This piece holds a wearer's right thigh, in its silicone liner, on a powered prosthesis. During fitting the prosthetist must see where the liner touches and where it stands off.

Datum: the flat top of a lock, 50 mm across, on the socket's axis.

- Liner: 126 mm wide and 128 deep at 116 mm height; 138 by 140 at 208 mm. A cast gives the rest.
- Trim line: 208 mm high on the axis, rising 10° to the outer side. The ischium needs a seat behind; room between the thighs is tight.
- Lock: a 24 mm funnel rises through the floor. Three M4 threads on R19.3, at 30°, 150° and 270° from inward, counted toward the back, are screwed from inside.
- Four 8 mm steel spacers enter from below, leaning 12° forward: at 1 mm outward and 19 mm inward of the axis, 43 mm behind it at 4.6 mm height and 63 mm behind it at 8.7 mm. They stand there on a steel anchor plate, the front pair 15 mm long and the rear pair 25 mm. Their M5 screws draw two steel bars down on them, inside a plastic cup bedded in the socket's end.
- Load: 770 N. Casting tape stiffens the lower part.
- Five a year, no two alike.

Seeing the liner's contact asks for a clear wall, and a shape taken from one limb asks for a process that works straight from the cast. I vacuum-form clear copolyester over it, with a nominal wall and floor of 6 mm.

The brim decides comfort. It rolls outward on R10, so the thigh meets no edge. It stands out 11 mm in front and outside, only 8.5 mm between the thighs, and 22 mm behind as a seat for the ischium. Its rim is rounded at R3 above, broken by 1.5 mm below, and polished.

After trimming, the floor is drilled: 24.2 mm for the funnel, and three 4.5 mm holes countersunk from inside, so that no screw head stands up. Four holes of 8.2 mm follow the spacers' 12° lean. They leave 0.1 mm all round, so the screws' clamping force passes through the spacers and not through the plastic.

CAD program (CadQuery, mm):

```python
"""Right socket; z counts from the lock's underside, 24 mm below its flat top, x points inward and y back."""

import math
import cadquery as cq

LOCK_AT = {"Right": (-9, -78, 51), "Left": (1, -75, 58)}  # the socket's origin, in the middle of the lock's underside, from the knee's centre
SOCKET_TILT = {"Right": (-12, 0), "Left": (-18, -5)}  # flexion and abduction built into the socket
METRIC = {2: (0.4, 1.6, 2.4), 2.5: (0.45, 2.05, 2.9), 3: (0.5, 2.5, 3.4), 4: (0.7, 3.3, 4.5), 5: (0.8, 4.2, 5.5), 6: (1, 5, 6.6), 8: (1.25, 6.8, 9), 10: (1.5, 8.5, 11)}
LOAD_LINE = -20  # y of the anchor plate's middle, from the knee's centre; minus is ahead
UPPER_TOP = 46
FOUR_HOLE_Z = (13, 17)
ANCHOR_T = 7
ANCHOR_X, ANCHOR_ROWS = 10, {"Front": (-10, 15, 25), "Rear": (10, 25, 35)}  # four M5 from below: each pair's y, and the lengths of its sleeves and screws
ANCHOR_SLEEVE = (5.2, 8)
ANCHOR_PLAY = 0.2
LOCK_H = 24
LOCK_SCREW_R = 19.3
LOCK_SCREWS = (30, 150, 270)
FUNNEL_D = 24
SOCKET_WALL = 6
SOCKET_FLOOR = 6
LOCK_SINK_D, SOCKET_PLAY = 9.1, 0.2
SOCKET_ROWS = {  # z, x from, x to, front, back, fullness
    "Right": [(LOCK_H, -27, 27, -27, 27, 2), (30, -33, 37, -33, 41, 2), (37, -39, 47, -38, 55, 2), (48, -45, 55, -44, 67, 2), (66, -52, 62, -48, 75, 2),
              (96, -62, 67, -53, 80, 2), (140, -68, 70, -58, 82, 2), (280, -77, 79, -67, 91, 2)],
    "Left": [(LOCK_H, -27, 27, -27, 27, 2), (30, -35, 35, -33, 41, 2), (37, -43, 43, -38, 53, 2), (48, -50, 50, -44, 64, 2), (66, -56, 56, -48, 72, 2),
             (96, -61, 61, -52, 77, 2), (140, -64, 63, -54, 80, 2), (280, -73, 71, -63, 89, 2)]}
BRIM_Z = 232
BRIM_SLOPE = 10
BRIM_ROLL, BRIM_OUT, BRIM_GROIN, BRIM_SEAT = 10, 11, 8.5, 22  # it rolls outward all round, least between the thighs, and widens behind into a seat for the ischium
BRIM_EDGE, BRIM_CHAMFER = 3, 1.5  # its edge is rounded above and broken below, and polished
FOUR_HOLE_FACE = UPPER_TOP + FOUR_HOLE_Z[1]
FLOOR_Z = LOCK_H + SOCKET_FLOOR
PIN_WAY_D = FUNNEL_D + SOCKET_PLAY


def polar(r, turn):
    return r * math.cos(math.radians(turn)), r * math.sin(math.radians(turn))


def evenly(count):
    return [360 * k / count for k in range(count)]


def socket_on_knee(side):
    flexion, abduction = SOCKET_TILT[side]
    return cq.Location(LOCK_AT[side]) * cq.Location((0, 0, 0), (flexion, 0, 0)) * cq.Location((0, 0, 0), (0, abduction, 0))


def blend(rows, at):
    """The row between the given ones, on curves that never overshoot them."""
    steps = [b[0] - a[0] for a, b in zip(rows, rows[1:])]
    rates = [[(v - u) / h for u, v in zip(a, b)] for a, b, h in zip(rows, rows[1:], steps)]
    slopes = [rates[0], *([2 * p * q / (p + q) if p * q > 0 else 0 for p, q in zip(a, b)] for a, b in zip(rates, rates[1:])), rates[-1]]
    k = min(max(sum(row[0] <= at for row in rows) - 1, 0), len(steps) - 1)
    t, h = (at - rows[k][0]) / steps[k], steps[k]
    return [(1 + 2 * t) * (1 - t) ** 2 * a + t * (1 - t) ** 2 * h * p + t * t * (3 - 2 * t) * b + t * t * (t - 1) * h * q
            for a, b, p, q in zip(rows[k], rows[k + 1], slopes[k], slopes[k + 1])]


def oval(turn, fullness):
    u, v = polar(1, turn)
    r = (abs(u) ** fullness + abs(v) ** fullness) ** (1 / fullness)
    return u / r, v / r


def skin(outlines, turns):
    knots = [*turns, turns[0] + 360]
    return cq.Solid.makeLoft([
        cq.Wire.assembleEdges([cq.Edge.makeSpline([cq.Vector(*p) for p in points], periodic=True, parameters=knots)])
        for points in outlines])


def offset_row(rows, z, grow):
    """The four sides at one height, each offset square to its own line."""
    near = [(out, blend(rows, z + up)) for out, up in (polar(grow, turn) for turn in range(-90, 91, 3))]
    return [way * (max if grow > 0 else min)(way * row[i] + out for out, row in near) for i, way in ((1, -1), (2, 1), (3, -1), (4, 1))]


def bulb(rows, grow=0.0, start=None):
    """A smooth upright body through rows, grown or shrunk by a wall."""
    outlines, turns, start = [], evenly(16), start or rows[0][0]
    for z in (start + (rows[-1][0] - start) * (k / 18) ** 1.7 for k in range(19)):  # closer where it bends most
        (x0, x1, y0, y1), fullness = offset_row(rows, z, grow), blend(rows, z)[5]
        outlines.append([((x0 + x1 - v * (x1 - x0)) / 2, (y0 + y1 + u * (y1 - y0)) / 2, z) for u, v in (oval(turn, fullness) for turn in turns)])
    return skin(outlines, turns)


def above(z, slope):
    """All that lies over a level which slopes about y."""
    return cq.Workplane(cq.Plane(cq.Location((0, 0, z), (0, slope, 0)))).box(400, 400, 200, centered=(True, True, False))


def brim_slope(side):
    return BRIM_SLOPE if side == "Right" else -BRIM_SLOPE


def over_brim(side, more=0):
    return above(BRIM_Z + more, brim_slope(side))


def lock_screw_turns(side):
    return [turn + 180 * (side == "Left") for turn in LOCK_SCREWS]


def brim_plane(side):
    return cq.Plane(cq.Location((0, 0, BRIM_Z), (0, brim_slope(side), 0)))


def brim_outline(side):
    """The brim's outer edge, in its sloping plane."""
    rows, slope = SOCKET_ROWS[side], math.radians(brim_slope(side))
    level = blend(rows, BRIM_Z)
    x0, x1 = (blend(rows, BRIM_Z - level[k] * math.tan(slope))[k] / math.cos(slope) for k in (1, 2))
    x0, x1 = (x0 - BRIM_OUT, x1 + BRIM_GROIN) if side == "Right" else (x0 - BRIM_GROIN, x1 + BRIM_OUT)
    front, back = level[3] - BRIM_OUT, level[4] + BRIM_SEAT
    return (
        cq.Workplane(brim_plane(side))
        .moveTo((x0 + x1) / 2, (front + back) / 2)
        .ellipse((x1 - x0) / 2, (back - front) / 2)
    )


def brim_edges(piece, side, under):
    """The edges that lie so far under the brim's plane, the shortest first."""
    plane = brim_plane(side)
    return (
        piece.edges()
        .filter(lambda edge: all(abs(plane.toLocalCoords(edge.positionAt(t)).z + under) < 0.01 for t in (0, 0.3, 0.7)))
        .sort(lambda edge: edge.Length())
    )


def sleeve_holes(side):
    """The holes for the anchor screws' sleeves, from the plate up to the bars, in the socket's frame."""
    plate = cq.Plane(socket_on_knee(side).inverse * cq.Location((0, LOAD_LINE, FOUR_HOLE_FACE + ANCHOR_T)))
    return [
        cq.Workplane(plate)
        .pushPoints([(-ANCHOR_X, y), (ANCHOR_X, y)])
        .circle((ANCHOR_SLEEVE[1] + ANCHOR_PLAY) / 2)
        .extrude(length)
        for y, length, _ in ANCHOR_ROWS.values()]


side = "Right"

socket = (
    cq.Workplane(obj=bulb(SOCKET_ROWS[side]))
    .faces("<Z").edges().fillet(SOCKET_WALL - 1)
    .cut(over_brim(side, -SOCKET_WALL / 2))
    .union(brim_outline(side).extrude(-SOCKET_WALL))
)
socket = brim_edges(socket, side, SOCKET_WALL)[:-1].fillet(BRIM_ROLL - SOCKET_WALL)
socket = socket.cut(cq.Workplane(obj=bulb(SOCKET_ROWS[side], -SOCKET_WALL, FLOOR_Z)))
socket = brim_edges(socket, side, 0)[:-1].fillet(BRIM_ROLL)
socket = brim_edges(socket, side, 0)[-1].fillet(BRIM_EDGE)
socket = brim_edges(socket, side, SOCKET_WALL)[-1].chamfer(BRIM_CHAMFER)

lock_screws = [polar(LOCK_SCREW_R, turn) for turn in lock_screw_turns(side)]
socket = (
    socket.copyWorkplane(cq.Workplane("XY", origin=(0, 0, FLOOR_Z)))
    .pushPoints([(0, 0)])
    .hole(PIN_WAY_D)
    .pushPoints(lock_screws)
    .cskHole(METRIC[4][2], LOCK_SINK_D, 90)
    .pushPoints(lock_screws)
    .circle(LOCK_SINK_D / 2)
    .cutBlind(SOCKET_FLOOR)
)
for holes in sleeve_holes(side):
    socket = socket.cut(holes)

result = socket
```
